An oil damper stops the main shaft of our circuit breaker each time it opens, and something has to hold that damper to the steel bulkhead. It pushes upward with up to 1.7 kN.

The damper is a threaded cylinder, M12 x 1 and 64 long. It stands upright, its axis 44 mm in front of the bulkhead and its lower end 226 above the shelf. Two nuts, 14 across flats and 5 high, fix it at any height. The bulkhead has two M6 threads at height 258, each 11.5 to one side of the damper's axis.

Keep within 61 mm of the bulkhead, 19 to the right of the axis, 18.5 to the left, and heights 228 to 304. The damper's height must be adjustable at assembly. Indoors; 4000 a year.

Rolled angle already has the right shape, so I saw 36 mm lengths from 60 x 60 x 8 in S355, then drill and zinc plate them. No tool is needed.

One leg lies level, with its underside at height 236, and has a 12.2 hole for the damper. That leaves 10 mm of thread below for the lower nut. The damper is set by turning the two nuts.

The load bends the level leg at its root: 1.7 kN × 36 mm over 36 × 8² / 6 = 384 mm³ gives 159 MPa, below the 355 that S355 bears.

The other leg points up. The damper's push presses its top edge, 38 mm above the screws, against the bulkhead. Each M6 screw then sees about 1.7 × 44 / 38 / 2 = 1 kN. This leg is weakest across the two screw holes: 1.7 kN × 40 mm / 243 mm³ = 280 MPa, less what the screws' clamping takes. Without that help it is 45 MPa over what S235 bears, and a leg of S235 could bend for good. That is why the angle is S355, which bears the load even if the clamping takes nothing. What the clamping takes is untested, and the leg doesn't rely on it. A 6 mm leg would reach about 510 MPa here, and bend even in S355.

The model, in CadQuery:

```python
"""Damper bracket. A length of rolled angle in S355, drawn without its root radius.
x = 0 is the damper's axis, y = 0 the bulkhead's face, with y growing away from it,
and z = 0 the underside of the level leg, 236 above the shelf."""

import cadquery as cq

SIDES = (-1, 1)
M6_HOLE = 6.6
BULKHEAD_Y = 64
DAMPER_X = 155
DAMPER_Y = 20
DAMPER_HOLE = 12.2
ANGLE_LEG, ANGLE_T, ANGLE_W, ANGLE_Z = 60, 8, 36, 236
DAMPER_SCREWS = [(DAMPER_X + s * 11.5, ANGLE_Z + 22) for s in SIDES]

angle = (
    cq.Workplane("YZ")
    .polyline([
        (0, 0),
        (ANGLE_LEG, 0),
        (ANGLE_LEG, ANGLE_T),
        (ANGLE_T, ANGLE_T),
        (ANGLE_T, ANGLE_LEG),
        (0, ANGLE_LEG),
    ])
    .close()
    .extrude(ANGLE_W / 2, both=True)
)

damper_hole = (
    cq.Workplane("XY")
    .center(0, BULKHEAD_Y - DAMPER_Y)
    .circle(DAMPER_HOLE / 2)
    .extrude(ANGLE_T)
)

screw_holes = (
    cq.Workplane("XZ")
    .pushPoints([(x - DAMPER_X, z - ANGLE_Z) for x, z in DAMPER_SCREWS])
    .circle(M6_HOLE / 2)
    .extrude(-ANGLE_T)
)

result = angle.cut(damper_hole).cut(screw_holes)
```
